Needed: the upper cover of a climbing robot's fixed camera arm. Metal spars inside carry the arm's loads; the cover keeps rain out and takes hand pressure. 60 a year.

Coordinates: y aft from the scanner's axis, z off the wall.
- Arm's outer surface: level at z 417 from the head to y −201, then falling aft at 27.5°. Width 53 mm at y −232, 104 mm at y 92, where the column's cover begins.
- Head: a 74 mm upright cylinder with its axis at y −260; foam fills a 1.5 mm gap.
- A hand slot passes through the arm. In the top it starts at y −170.5 with a 14 mm end radius and widens aft, past y 92. Its lining is 2 mm thick and is fixed to the spars.
- Side panels, 1.5 mm on 0.5 mm tape, lie flush with the flanks, their edges 3.7 mm inside the arm's outline.
- The spars go in from the sides, their edges 7 mm inside the outline.

Because the slot runs on past the rear seam, what remains is a long U: a bridge behind the head and a strip down each side. It carries almost nothing, so 2.5 mm of sintered nylon is enough, and it is painted.

Each strip turns down over the flank and ends 6 mm inside the arm's outline, so the spars still pass in from the side. This edge has a rebate 2 mm deep for panel and tape, with 0.4 mm of play, and a ledge 2.7 mm wide for the 2 mm tape to stick to.

Round the slot, a lip covers the lining's edge. The lining fits into a step under it and is glued there, which ties the cover to the spars without visible screws.

The front is hollowed to a 38.5 mm radius to leave the foam's gap. The rear ends square at y 92 for a glued seam. Outer edges are rounded to 2.5 mm.

CAD program (FreeCAD, mm):

```python
"""Boom back."""

import math
import FreeCAD as App
import Part
from FreeCAD import Vector

WALL = 2.5
HALF = 110
LINER_PLAY, LINER_WALL = 0.4, 2
BOOM_FOOT, BOOM_TIP = (64, 50), (-232, 26.5)  # (y, half width) at the column's front and at the head
BOOM_EDGE_R = 2.5
BOOM_TOP_Z = 417
UNDER_Z, UNDER_SLOPE = 227.5, 30.5  # where the underside leaves the column, and how steeply
OVER_Y, OVER_SLOPE = -201, 27.5  # where the back leaves the level top
GRIP_UNDER = ((-192, 14.5), (51, 30))  # (y, half width) at both ends of the slot, 4 mm outside the underside
GRIP_OVER = ((-168, 14), (138, 35))  # and 4 mm outside the back
GRIP_LIP = 1.1
FLANK_T, FLANK_IN, FLANK_REAR = 1.5, 3.7, 104.5  # the side panels
FLANK_LEDGE, FLANK_SEAT = 6, 2  # how far in the ledge under them reaches, and its thickening
FLANK_TAPE_T = 0.5  # it holds and seals the side panels
BOOM_SEAM = 92
BARREL_GAP = 1.5
HEAD_Y = -260
HEAD_R = 37
HEAD_TOP = 419
HEAD_SEAM = 291
BODY_FOOT = 200  # the body is drawn down to here, then cut away below the ledge


def across(face, low=-HALF, high=HALF):
    """A side profile, drawn in (y, z), run across the robot from x = low to x = high."""
    return face.translated(Vector(low, 0, 0)).extrude(Vector(high - low, 0, 0))


def boom_half(y):
    """Half the boom's width at y."""
    return BOOM_FOOT[1] + (BOOM_TIP[1] - BOOM_FOOT[1]) * (y - BOOM_FOOT[0]) / (BOOM_TIP[0] - BOOM_FOOT[0])


def under_z(y, inset=0.0):
    slope = math.radians(UNDER_SLOPE)
    return UNDER_Z + (BOOM_FOOT[0] - y) * math.tan(slope) + inset / math.cos(slope)


def over_z(y, inset=0.0):
    slope = math.radians(OVER_SLOPE)
    return BOOM_TOP_Z - (y - OVER_Y) * math.tan(slope) - inset / math.cos(slope)


def boom_side(inset):
    """The boom's top and back seen from the side, drawn in by inset, but out by as much at both ends and the foot."""
    front, rear, foot = BOOM_TIP[0] + BARREL_GAP - inset, BOOM_SEAM + inset, BODY_FOOT - inset
    slope = math.radians(OVER_SLOPE)
    top, radius = BOOM_TOP_Z - inset, 30 - inset
    # the crest is rounded
    start = OVER_Y - (inset + radius) * math.tan(slope / 2)
    arc = [Vector(0, start + radius * math.sin(a), top - radius + radius * math.cos(a)) for a in (0, slope / 2, slope)]
    corners = [arc[2], Vector(0, rear, over_z(rear, inset)), Vector(0, rear, foot), Vector(0, front, foot), Vector(0, front, top), arc[0]]
    edges = [Part.Arc(*arc).toShape()]
    edges += [Part.LineSegment(p, q).toShape() for p, q in zip(corners, corners[1:])]
    return Part.Face(Part.Wire(edges))


def boom_body(inset=0.0, sides=0.0):
    """The boom's top and back, drawn in by inset, and at its flanks by so much more as sides says."""
    front, rear = BOOM_TIP[0] - inset - 5, BOOM_SEAM + inset + 5
    corners = [Vector(s * (boom_half(y) - inset - sides), y, 0) for s, y in ((1, front), (1, rear), (-1, rear), (-1, front), (1, front))]
    plan = Part.Face(Part.makePolygon(corners))
    return plan.extrude(Vector(0, 0, BOOM_TOP_Z + 5)).common(across(boom_side(inset))).Solids[0]


def grip(grow=0.0):
    """The slot through the boom."""
    outlines = []
    for ends, height, out in ((GRIP_UNDER, under_z, -4), (GRIP_OVER, over_z, -4)):
        (top, top_r), (low, low_r) = [(Vector(0, y, height(y, out)), r) for y, r in ends]
        length = (low - top).Length
        along = (low - top) * (1 / length)
        lean = math.asin((low_r - top_r) / (length - top_r - low_r))

        def at(u, v):
            return top + along * u + Vector(-v, 0, 0)

        a, b = [(c - (r + grow) * math.sin(lean), (r + grow) * math.cos(lean)) for c, r in ((top_r, top_r), (length - low_r, low_r))]
        outlines.append(Part.Wire([
            Part.LineSegment(at(*a), at(*b)).toShape(),
            Part.Arc(at(*b), at(length + grow, 0), at(b[0], -b[1])).toShape(),
            Part.LineSegment(at(b[0], -b[1]), at(a[0], -a[1])).toShape(),
            Part.Arc(at(a[0], -a[1]), at(-grow, 0), at(*a)).toShape(),
        ]))
    return Part.makeLoft(outlines, True, True)


def flank_rebate(side):
    """The room for a side panel and its tape in the flank at +x (side = 1) or -x (side = -1)."""
    middle = (BOOM_TIP[0] + FLANK_REAR) / 2
    lean = math.degrees(math.atan2(BOOM_FOOT[1] - BOOM_TIP[1], BOOM_FOOT[0] - BOOM_TIP[0]))
    panel = across(boom_side(FLANK_IN - LINER_PLAY), -side * (FLANK_T + FLANK_TAPE_T), side * (WALL - FLANK_T))
    panel.translate(Vector(side * boom_half(middle), 0, 0))
    panel.rotate(Vector(side * boom_half(middle), middle, 0), Vector(0, 0, 1), -side * lean)
    return panel


back = boom_body()
# the long edges between the flanks and the top
edges = [e for e in back.Edges if e.BoundBox.YLength > 1 and e.BoundBox.ZMin > BODY_FOOT + 1]
back = back.makeFillet(BOOM_EDGE_R, edges)

back = back.cut(boom_body(WALL, FLANK_SEAT))
# the spars go in through both flanks
back = back.cut(across(boom_side(FLANK_LEDGE)))
back = back.cut(grip())
back = back.cut(grip(LINER_WALL + LINER_PLAY).common(boom_body(GRIP_LIP)))

for side in (1, -1):
    back = back.cut(flank_rebate(side))

back = back.cut(Part.makeCylinder(HEAD_R + BARREL_GAP, HEAD_TOP + 5 - HEAD_SEAM, Vector(0, HEAD_Y, HEAD_SEAM)))

result = back.Solids[0]
Part.show(result)
```
